A pull rod runs beside a pump cylinder and lifts it. This part links the two.

- Cylinder: a brass tube, 10 mm outside. Its mouth runs up against a stop wider than the tube, so the top 1 mm must stay free.
- Rod: 3 mm across, parallel to the tube and 12.5 mm from its axis. A 1.5 mm cross pin, 6 mm long and pressed in the rod, lies 7 mm below the tube's mouth, square to the line from tube to rod.
- The rod must swivel on the link by a few degrees, so that a slightly askew pump doesn't bind.
- Greatest pull: 70 N, upward.
- The pump is lifted out through a round opening of 28.5 mm. The opening's centre is 5.5 mm from the tube's axis, toward the rod.
- It works in mineral oil, 50,000 pieces a year.

A band wrapped round the tube needs no machining and spreads the pull over a large soldered face. I blank it from 0.6 mm brass C260, pierce it and wrap it on a multi-slide.

It is 10 mm wide, centred on the pin's height, and leaves 2 mm free below the tube's mouth. The wrap covers 240°. Its 200 mm² or so of solder see only about 0.35 MPa in mean shear from the pull. But the pull acts 12.5 mm from the tube's axis, so it tips the band too. If shear alone had to hold that, the solder at the wrap's ends would see about 4 MPa in all. Soft solder shears at 20 MPa or more, so this is still low.

The two ends leave the tube and become parallel ears 3.4 mm apart. The 3 mm rod has 0.2 mm on each side, and the pin sits in 1.9 mm holes, where it turns so that the rod can swivel. A spring pin of this size is 1.7 to 1.8 mm across before it is pressed in, and its free ends can stay that wide. Holes of 1.7 mm could be 0.1 mm too small for the pin to turn, while 1.9 mm leaves it at least 0.1 mm of play. The ears end 2.5 mm beyond the pin, with rounded corners that slide past the edge of the opening.

Each ear carries 35 N. Where it leaves the tube, that gives about 34 MPa in bending and 77 MPa in twist, roughly 140 MPa together. The solder's end will raise this locally, so a loaded sample should confirm it. Soft C260 yields at about 100 MPa, so the strip must be half-hard, which yields at about 350 MPa.

The part in OpenSCAD (millimetres):

```openscad
/*
Strap.

The origin is on the tube's axis at the pin's height, 7 mm below the tube's mouth; x points to the rod.
pump_x and rod_x are measured from the centre of the round opening.
*/

$fn = 96;
eps = 0.01;

solder_gap = 0.1;
pump_x = -5.5;
rod_x = 7;
cylinder_d = 10;
strap_t = 0.6;
strap_w = 10;
strap_wrap = 240;
strap_bend = 2;
// the rod swivels between the ears, so it can't bind the pump; the holes clear the pin's free ends, up to 1.8
ear_gap = 3.4;
ear_end = 2.5;
ear_corner = 3;
ear_hole = 1.9;
pin_l = 6;
strap_r = (cylinder_d + solder_gap + strap_t) / 2;
ear_y = (ear_gap + strap_t) / 2;
reach = rod_x - pump_x;
knee_x = (ear_y * sin(strap_wrap / 2) - strap_r) / cos(strap_wrap / 2);

wrap_end = 180 - strap_wrap / 2;
bend_x = knee_x + strap_bend * tan((90 - wrap_end) / 2);
bend_y = ear_y + strap_bend;
end_x = reach + ear_end;

function arc(centre, r, from, to) =
    let (n = ceil($fn * abs(to - from) / 360))
    [for (i = [0:n])
        let (a = from + (to - from) * i / n)
        centre + r * [cos(a), sin(a)]];

// The area inside the strap's centre line, grown by offset.
module outline(offset, end) {
    r = strap_r + offset;
    bend = strap_bend - offset;
    y = ear_y + offset;
    polygon(concat(
        [[end, y]],
        arc([bend_x, bend_y], bend, 270, 180 + wrap_end),
        arc([0, 0], r, wrap_end, 360 - wrap_end),
        arc([bend_x, -bend_y], bend, 180 - wrap_end, 90),
        [[end, -y]]
    ));
}

// The strap seen from the side, with the ears' corners rounded.
module side() {
    back_x = -strap_r - strap_t;
    hull() {
        translate([back_x, -strap_w / 2])
            square([strap_r, strap_w]);
        for (z = [-1, 1])
            translate([end_x - ear_corner, z * (strap_w / 2 - ear_corner)])
                circle(ear_corner);
    }
}

module strap() {
    intersection() {
        linear_extrude(strap_w + 2 * eps, center = true)
            difference() {
                outline(strap_t / 2, end_x + eps);
                outline(-strap_t / 2, end_x + 2 * eps);
            }
        rotate([90, 0, 0])
            linear_extrude(2 * (strap_r + strap_t), center = true)
                side();
    }
}

module pin() {
    translate([reach, 0, 0])
        rotate([90, 0, 0])
            cylinder(d = ear_hole, h = pin_l, center = true);
}

difference() {
    strap();
    pin();
}
```
